In the transformer's tap changer, a sprung roller bridges two neighbouring contacts to select the ratio. Design the contact.

Datum is the underside of the insulating flange it hangs from. The flange is 8 mm thick with 5.1 mm holes, 16° apart on a 50 mm radius. On top, each contact takes an M5 nut (4.7 mm), a ring terminal (1 mm), a spring washer (1.2 mm) and a second nut.

The roller is upright, 16 mm in diameter and 12 mm long, with its middle 12 mm below the datum and its ends chamfered 1.5 mm. A spring presses it outward from the axis with 23 N at rest. When the tap is changed, always with the supply off, it rolls over the contacts and the force rises to 32 N. The rotor that carries it sweeps a radius of 44 mm.

Current is 10.5 A, and 263 A for 2 s in a short circuit. Oil up to 100 °C. Eighteen per transformer make 10,800 a year.

At 10,800 a year this should be a plain lathe part. I turn it from 8 mm brass bar and leave the contact pin at bar size. It is silver-plated, which keeps contact resistance low at light pressure.

Two 8 mm pins stand 13.9 mm apart, so 5.9 mm is open between them. The 16 mm roller cannot pass through and settles against both. Each pin then gets 23 / (2 × 0.81) = 14 N. The pins' inner sides are at radius 46, 2 mm clear of the rotor.

The pin is 20 mm long with its tip rounded to 3 mm, so it is straight down to 17 mm. The roller's cylindrical part ends at 16.5 mm and always meets a straight flank.

The M5 stud is 21 mm long. Flange, nuts, terminal and washer take 19.6 mm. As the roller passes over one pin, it bends the stud at the shoulder with 32 × 12 = 384 N·mm, or 384 / 12.3 = 31 MPa in the 5 mm section. The short-circuit current gives 263 / 14.2 = 19 A/mm² in the thread.

CAD program (CadQuery, mm):

```python
"""Fixed contact."""

import cadquery as cq

CONTACT_D = 8
CONTACT_L = 20
CONTACT_THREAD = 5
CONTACT_STUD_L = 21
COARSE_PITCH = {5: 0.8, 10: 1.5, 12: 1.75, 16: 2}
LEAD_IN = {0.8: 0.6, 1.5: 1.1, 1.75: 1.3, 2: 1.5}

stud = (
    cq.Workplane("XY")
    .circle(CONTACT_THREAD / 2)
    .extrude(CONTACT_STUD_L)
    .faces(">Z")
    .edges()
    .chamfer(LEAD_IN[COARSE_PITCH[CONTACT_THREAD]])
)

contact = (
    cq.Workplane("XY")
    .circle(CONTACT_D / 2)
    .extrude(-CONTACT_L)
    .faces("<Z")
    .edges()
    .fillet(3)
    .union(stud)
)

result = contact
```
